Two of these hang a parcel tray on its hinge, above the moulded top of a robot's head. With the hinge axis as datum and the tray level, the tray's carrier plate has its underside 2 mm above the axis, starts 17 mm inward from it and takes M5 countersunk screws at 27 and 52 mm; the hinge is a 12 mm shoulder on which two flanged polymer bushes of 14 mm outside diameter, each 6 mm long with its 1 mm flange, run, one from each side, with 15 mm between the fixed faces. The tray's inner side rises by 50°, 52° at most; the head's top lies 13 mm below the axis, is 3 mm thick and has a 14 mm wide slot for each lug that runs from 7 mm outward to 61.6 mm inward, where no gap for a finger may open at any angle. A jam can load one lug with 600 N, and 2,000 are needed a year.

The finger rule sets the shape. A plain arm would lift out of its slot and leave a gap under it. A sector centred on the hinge keeps filling the slot's inner part as it turns. Toward the hinge its straight edge does lift out, but there the round eye of 11 mm radius stays 2 mm above the head's top and less than 4 mm from the slot's outer end, too little for a finger.

Its radius is 62 mm, which crosses the head's top 60.6 mm from the axis, 1 mm short of the slot's end. The lower corner lies 68° below level. After 52° of travel it is still 16° below, so 62 × sin 16° = 17 mm under the axis and 1 mm under the 3 mm top.

The lug is 12 mm thick, for 1 mm of play on each side in the slot. It is cut from 6061 by laser. The seat is then milled square to the faces, for it sets the hinge parallel to the carrier, and the part is anodised black.

The bore is reamed to 14 mm with a lead-in on both faces for the bushes. At 600 N they see 600 / (12 × 12) = 4 MPa. Two M5 threads, 14 mm deep, enter the seat.

The model, in CadQuery:

```python
"""Tray lug, lying on its side: the hinge's axis is z, x points inward and y up."""

import math
import cadquery as cq

WALL = 3
PITCH = {3: 0.5, 4: 0.7, 5: 0.8, 6: 1, 8: 1.25, 10: 1.5, 12: 1, 16: 1}
BUSH_WALL = 1
PIVOT_D = 12
LEAD_IN = 0.5
TAP_DEPTH = 14
HEAD_TOP = 118
REST_H = 15
TILT = 50
OVERRUN = 2
HINGE_DROP = 2
LEVER_T = 12
LUG_R = 11
LUG_SEAT = (17, 62)
LUG_SCREWS = (27, 52)
CARRIER_Z = HEAD_TOP + REST_H
HINGE_Z = CARRIER_Z - HINGE_DROP
WAY_GAP = 1


def polar(radius, degrees):
    return (radius * math.cos(math.radians(degrees)), radius * math.sin(math.radians(degrees)))


def blind_thread(body, plane, points, size, depth):
    """Cuts tapped holes, drilled three pitches deeper, at those points of the plane."""
    pitch = PITCH[size]
    return body.copyWorkplane(plane).pushPoints(points).cboreHole(size - pitch, size, depth, depth + 3 * pitch)


def fit_hole(body, plane, diameter, depth):
    """Cuts a reamed hole with its lead-in at the plane's origin."""
    return body.copyWorkplane(plane).pushPoints([(0, 0)]).cskHole(diameter, diameter + 2 * LEAD_IN, 90, depth)


def lug_outline():
    """A sector about the hinge, whose lower corner stays under the shell when the tray is tipped."""
    toe, radius = LUG_SEAT
    low = -TILT - OVERRUN - math.degrees(math.asin((HINGE_Z - HEAD_TOP + WALL + WAY_GAP) / radius))
    corner, tangent = polar(radius, low), polar(LUG_R, low - math.degrees(math.acos(LUG_R / radius)))
    return (
        cq.Workplane("XY")
        .moveTo(*tangent)
        .lineTo(*corner)
        .threePointArc(polar(radius, low / 2), (math.sqrt(radius**2 - HINGE_DROP**2), HINGE_DROP))
        .lineTo(toe, HINGE_DROP)
        .lineTo(LUG_R + 2, 0)
        .lineTo(LUG_R, 0)
        .threePointArc((0, LUG_R), tangent)
        .close()
    )


lug = lug_outline().extrude(LEVER_T)

# the pivot's bore, with a lead-in on both faces
for plane in (cq.Workplane("XY", origin=(0, 0, LEVER_T)), cq.Workplane("YX")):
    lug = fit_hole(lug, plane, PIVOT_D + 2 * BUSH_WALL, LEVER_T)

# the carrier's screws, down from the seat
seat = cq.Workplane("ZX", origin=(0, HINGE_DROP, LEVER_T / 2))
lug = blind_thread(lug, seat, [(0, x) for x in LUG_SCREWS], 5, TAP_DEPTH)

result = lug
```
